A 100 mm dust hose swings against the elbow of a robot arm. A guard must keep it off the gear case and motors, and carry a spindle's conduit on its inner side.
- Datum: the elbow axis (x), y to the rear, z up.
- Gear case: a barrel of 116 mm radius round the line x = 0, z = 200. From y = 74 rearward a lobe rises to z = 391. Ahead of y = −93 the barrel widens to a flange of 122 mm radius.
- Below the barrel: the elbow's drum, of 163 mm radius round the elbow axis.
- Outside: the lower arm swings past, from x = 128 outward.
- Fixing points: three cast bosses with M6 threads, faces at x = 118, at (y, z) = (−52, 222), (30, 222) and (112, 200).
- Conduit: 24 mm, held by two clips on M6 screws at (−40, 298) and (40, 298). Its centre runs 14 mm inside the guard, at z = 328.
- Load: rubbing and knocks from the hose.
- 1,500 a year.

The hose comes from the side and from above, so the guard needs a side and a roof. One piece of 2 mm DC01 with a single bend gives both, and the bend stiffens it. It is laser-cut, bent, tumbled so that no edge cuts the hose, and painted.

The side lies on the bosses at x = 118, 2 mm clear of the barrel, and runs from y = −92, just behind the flange, to 146. Its lower edge, at z = 172, passes 9 mm above the drum, and its outer face leaves 8 mm to the lower arm for the screws' heads. The roof lies at z = 352, 12 mm above the conduit, and reaches over the barrel to x = −30. It ends at y = 70, because the lobe rises through its height from 74 on. Behind the roof the side's top edge drops to z = 338, clear of the bend.

The inside bend radius is 6, three times the sheet. The free corners of the side are rounded by 24 and 48 mm. The roof's two free corners, at x = −30, are rounded by 24 mm too: square, they could pierce the hose when it knocks against them, since tumbling only breaks their edges. Five holes of 7 mm take the M6 screws.

The model, in OpenSCAD:

```openscad
// Elbow hood.

$fn = 192;
eps = 0.01;

COVER_HOLE = 7;

x = 118;
front = -92;
back = 146;
low = 172;
top = 352;
reach = -30;  // how far the roof reaches in x
end = 70;     // and back in y
t = 2;
bend = 6;
corner = 24;

HOOD_THREADS = [[-52, 222], [30, 222], [112, 200]];  // y, z
HOOD_SHOULDER = top - bend - 8;  // behind the roof, the side ends clear of the bend
HOOD_CLIP_HOLES = [[-40, 298], [40, 298]];

// A point of the bend, in x and z.
function on_bend(r, a) = [x - bend + r * cos(a), top - bend + r * sin(a)];

// The bent sheet, across y: the roof, the bend and the top of the side.
module roof_profile() {
    step = 360 / $fn;
    polygon(concat(
        [[x, HOOD_SHOULDER - t], [x + t, HOOD_SHOULDER - t]],
        [for (i = [0 : $fn / 4]) on_bend(bend + t, i * step)],
        [[reach - eps, top + t], [reach - eps, top]],
        [for (i = [0 : $fn / 4]) on_bend(bend, 90 - i * step)]
    ));
}

// The roof from above.
module roof_outline() {
    hull() {
        for (y = [front + corner, end - corner])
            translate([reach + corner, y])
                circle(corner);  // the roof's free corners, which the hose knocks against
        translate([x, front])
            square([t + eps, end - front]);
    }
}

module roof() {
    intersection() {
        translate([0, end + eps, 0])
            rotate([90, 0, 0])
                linear_extrude(end - front + 2 * eps)
                    roof_profile();
        translate([0, 0, HOOD_SHOULDER - t - eps])
            linear_extrude(top - HOOD_SHOULDER + 2 * t + 2 * eps)
                roof_outline();
    }
}

module side() {
    translate([x, 0, 0])
        rotate([90, 0, 90])
            linear_extrude(t)
                hull() {
                    for (y = [front + corner, back - corner])
                        translate([y, low + corner])
                            circle(corner);
                    translate([back - 2 * corner, HOOD_SHOULDER - 2 * corner])
                        circle(2 * corner);
                    translate([front, HOOD_SHOULDER - t])
                        square(t);
                }
}

difference() {
    union() {
        roof();
        side();
    }
    for (at = concat(HOOD_CLIP_HOLES, HOOD_THREADS))
        translate([x - eps, at[0], at[1]])
            rotate([0, 90, 0])
                cylinder(d = COVER_HOLE, h = t + 2 * eps);
}
```
